Users set a mower's cutting height by hand with this part, at up to 1 Nm, in thirteen settings spread over 300°. It sits in an open pit that rain can fill; from the pit's floor, a cam's neck ends 24 mm below with an 8 mm square key, 9 mm high with one corner cut, and a pilot hole for a 3.9 mm screw. The shaft passes a seat for an O-ring of 14 x 2 mm, 17.2 mm wide and 5 mm deep. A fixed lug on the floor, 8 mm high between the radii 20.3 and 23.7 mm, limits the turn, the nearest wall stands 39 mm from the axis, and a lid closes 30 mm above the floor. Sunlight reaches the part when the lid is open; 30,000 a year.

Wet fingers need diameter, so the grip is 60 mm with 24 small ribs, about 62 mm in all, and still leaves room to the wall. ASA keeps its colour in the sun, and one injection moulding includes grip, stem and scale.

The stem is 14 mm where the O-ring runs. A wider collar above it reaches 1.5 mm into the ring's seat and keeps the ring in place. The socket at the stem's foot is 8.2 mm square with the same cut corner as the key, so the knob fits only one way round and its scale is always right. A screw down the middle holds it. Rain can stand in the screw's well, and its hole leads past the stem's O-ring, so it is a sealing screw with a captive O-ring under its head.

Thirteen marks are sunk 0.4 mm into the top. For the end stop, a rib under the top meets the lug. At 1 Nm it takes about 45 N at 22 mm radius, so it runs from the stem to the skirt and is held along its top and at both ends.

CAD program (build123d, mm):

```python
"""Height knob, about its own axis. z points up from the ground under the mower; the pit's floor is at z = 220 (PIT_Z)."""

import math
from functools import cache
from build123d import *

WALL = 3
BIG_CLEAR = 4.4
DRAFT = 1
ROOT = 1.5  # radius of the inside corners between walls
CAM_TURN = 300
SETTINGS = 13
KNOB_D, KNOB_STEM, KNOB_SEAT_Z, KNOB_TOP, KNOB_KEY = 60, 14, 196, 244, 8
KNOB_STOP = 90 + (360 - CAM_TURN) / 2  # where the knob's rib meets the lug in the pit
PIT_Z = 220


def tan(degrees):
    return math.tan(math.radians(degrees))


CUT = Mode.SUBTRACT


def cone(d, z0, z1, draft=0.6):
    return Solid.make_cone(d / 2, d / 2 - abs(z1 - z0) * tan(draft), abs(z1 - z0), Plane((0, 0, z0), x_dir=(1, 0, 0), z_dir=(0, 0, z1 - z0)))


def pin(d, z0, z1):
    return Solid.make_cylinder(d / 2, abs(z1 - z0), Plane((0, 0, min(z0, z1))))


def drafted(face, z0, z1, draft=DRAFT):
    """A plan, extruded from z0 to z1 with draft."""
    solid = Solid.extrude_taper(face if face.normal_at().Z > 0 else -face, (0, 0, abs(z1 - z0)), draft)
    return Pos(0, 0, z0) * (solid if solid.center().Z * (z1 - z0) > 0 else solid.mirror(Plane.XY))


def plan(points, r=0.0):
    face = Face(Wire.make_polygon([Vector(*p) for p in points]))
    return face.fillet_2d(r, face.vertices()) if r else face


def oblong(w, l, r):
    return plan([(-w / 2, -l / 2), (w / 2, -l / 2), (w / 2, l / 2), (-w / 2, l / 2)], r)


def slab(w, l, r, z0, z1):
    return Solid.extrude(Pos(0, 0, z0) * oblong(w, l, r), (0, 0, z1 - z0))


def round_corners(sketch, r, *corners):
    """Rounds the named corners of the sketch in hand."""
    for corner in corners:
        fillet(sketch.vertices().sort_by_distance(corner)[0], r)


def whole(half):
    return [*half, *((-x, y) for x, y in half[::-1])]


def key_stub(size, z0, z1):
    """A drafted square, clocked by one cut corner."""
    h = size / 2
    return drafted(plan([(-h, -h), (h, -h), (h, h - 2), (h - 2, h), (-h, h)], 0.8), z0, z1, 0.6)


@cache
def make_knob():
    stem, skirt = KNOB_STEM / 2, PIT_Z + 1.5
    with BuildPart() as part:
        with BuildSketch(Plane.XZ) as section:
            Polygon((0, KNOB_SEAT_Z), (stem - 0.6, KNOB_SEAT_Z), (stem - 0.2, KNOB_SEAT_Z + 0.6), (stem, PIT_Z - 1.5), (stem + 1.2, PIT_Z - 1.5), (stem + 1.5, KNOB_TOP - WALL), (KNOB_D / 2 - 3.2, KNOB_TOP - WALL),
                    (KNOB_D / 2 - 2.6, skirt), (KNOB_D / 2, skirt), (KNOB_D / 2 - 0.5, KNOB_TOP - 1), (KNOB_D / 2 - 1.5, KNOB_TOP), (5.6, KNOB_TOP), (5.3, PIT_Z + 2), (4.5, PIT_Z + 1), (4.3, KNOB_SEAT_Z + 11.5), (0, KNOB_SEAT_Z + 11.5), align=None)
            round_corners(section, ROOT, (stem + 1.5, KNOB_TOP - WALL), (KNOB_D / 2 - 3.2, KNOB_TOP - WALL))
        revolve(axis=Axis.Z)
        with PolarLocations(KNOB_D / 2 - 0.3, 24):
            add(cone(3, skirt, KNOB_TOP - 2, 1.5))
        with PolarLocations(KNOB_D / 2 - 6, SETTINGS, 90, -CAM_TURN, endpoint=True):
            add(slab(6, 1.2, 0, KNOB_TOP - 0.4, KNOB_TOP + 1), mode=CUT)
        with BuildSketch(mode=Mode.PRIVATE) as stop:  # end stop: a rib with a rounded root
            root = KNOB_TOP - WALL + 0.1
            Polygon(*whole([(1.35, skirt + 0.1), (1.6, root), (3.2, root), (3.2, root + 0.5)]), align=None)
            round_corners(stop, ROOT - 0.1, (1.6, root), (-1.6, root))
        add(Rot(0, 0, KNOB_STOP) * Solid.extrude(Plane.YZ.offset(stem + 0.5) * stop.face(), (KNOB_D / 2 - 2.5 - stem, 0, 0)))
        add(key_stub(KNOB_KEY + 0.2, KNOB_SEAT_Z - 1, KNOB_SEAT_Z + 9), mode=CUT)
        add(pin(BIG_CLEAR, KNOB_SEAT_Z, KNOB_SEAT_Z + 13), mode=CUT)
    return part.part


result = make_knob()
```
